A small motor drives the first gear stage of a robot's forearm through this part.
- Datum: the end face of the motor's shaft, outward positive.
- The shaft has a 12 mm bore, 22 deep, with a 4 mm cross hole at −11 mm.
- The mating wheel has 126 teeth of module 1, shifted by −0.3, from 38 to 50 mm, at 70 mm centres.
- A ball bearing 10 × 26 × 8 is available from 84 to 92 mm; the motor must not be loaded lengthwise through it.
- Motor and part go in together through a 24 mm hole.
- Ratio 9 to 1; 6.9 N m at peak; 3,000 rpm; oil bath.
- 1,200 a year.

Ratio and centres give 14 teeth. A shift of +0.3 answers the wheel's −0.3 and thickens the small teeth at the root.

The peak tooth load is 6.9 / 0.007 / cos 20° = 1,050 N, 44 mm out from the motor. On a free end that would bend a 12 mm shank by 0.14 mm. So the part runs on into the far bearing: 3 × 1,050 × 88 / 16 = 17 N m at the motor's end, or about 100 MPa.

It is one piece of 16MnCr5, 114 mm long: turned, cross-drilled, hobbed, case-hardened, then ground on shank, journal and flanks. The teeth's root is 12.1 mm, just over the shank on one side and the 11.8 mm neck on the other, so the hob runs out freely at both ends.

The shank is 12.01 mm and goes in chilled, with a spring pin across it. The journal is 9.99 mm and slides in its bearing, so heat can't push on the motor.

The part in CadQuery (millimetres):

```python
"""Axis 4 pinion. z runs outward along it, and the end face of the motor's shaft is at z = 132."""

import math
import cadquery as cq

LEAD = 0.5  # lead-in chamfer
FIT = 0.01  # on the diameter: the shank's interference in the motor's shaft, and the journal's play in its bearing
BACKLASH = 0.02  # off each gear; the flanks are ground after hardening, on the finished seat, in graded thicknesses to suit the measured centres
PINION_SHANK = 12
PINION_PIN, PINION_PIN_X = (4, 20), 121  # ISO 8752
CASE_FRONT_X = 216
MODULE, COUNT, START, END, SHIFT = 1, 14, 168, 184, 0.3
PINION_BEARING = (10, 26, 8)  # in the nose: the longest pinion runs between it and its motor, and floats in it lengthwise


def polar(radius, angle):
    return radius * math.cos(math.radians(angle)), radius * math.sin(math.radians(angle))


def flank(module, count, shift=0, backlash=BACKLASH, addendum=1):
    """(radius, half the tooth's angle in degrees) at the root, and at three places up a 20 degree involute."""
    pitch = module * count / 2
    base, root, tip = pitch * math.cos(math.radians(20)), pitch + (shift - 1.25) * module, pitch + (shift + addendum) * module

    def involute(r):
        angle = math.acos(min(1, base / r))
        return math.tan(angle) - angle

    half = (module * (math.pi / 2 + 2 * shift * math.tan(math.radians(20))) - backlash) / (2 * pitch) + involute(pitch)
    foot = max(base, root)
    return [(r, math.degrees(half - involute(r))) for r in (root, foot, 0.55 * foot + 0.45 * tip, tip)]


def gear():
    points = flank(MODULE, COUNT, SHIFT)
    root, tip, step = points[0][0], points[-1][0], 360 / COUNT
    profile = cq.Workplane("XY", origin=(0, 0, START)).moveTo(*polar(root, -points[0][1]))
    for k in range(COUNT):
        middle = k * step
        rise, fall = ([polar(r, middle + way * angle) for r, angle in points] for way in (-1, 1))
        profile = (
            profile.lineTo(*rise[1])
            .threePointArc(rise[2], rise[3])
            .threePointArc(polar(tip, middle), fall[3])
            .threePointArc(fall[2], fall[1])
            .lineTo(*fall[0])
            .threePointArc(polar(root, middle + step / 2), polar(root, middle + step - points[0][1]))
        )
    return profile.close().extrude(END - START)


shank = (PINION_SHANK + FIT) / 2
neck = 11.8 / 2
journal = (PINION_BEARING[0] - FIT) / 2
shoulder, tail = CASE_FRONT_X - 1, CASE_FRONT_X + PINION_BEARING[2]

shaft = (
    cq.Workplane("XZ")
    .polyline([
        (0, 110), (shank - LEAD, 110), (shank, 110 + LEAD), (shank, START),
        (neck, START), (neck, shoulder - LEAD), (neck - LEAD, shoulder),
        (journal, shoulder), (journal, tail - LEAD), (journal - LEAD, tail), (0, tail),
    ])
    .close()
    .revolve(360, (0, 0), (0, 1))
)

# the pin's hole, with the drill's point just breaking through the far side
pin_d = PINION_PIN[0]
drill = (
    cq.Workplane("XY", origin=(PINION_SHANK / 2, 0, PINION_PIN_X))
    .polyline([(0.5, 0), (0.5, pin_d / 2), (-PINION_SHANK, pin_d / 2), (-PINION_SHANK - 0.3 * pin_d, 0)])
    .close()
    .revolve(360, (0, 0), (1, 0))
)

result = shaft.union(gear()).cut(drill)
```
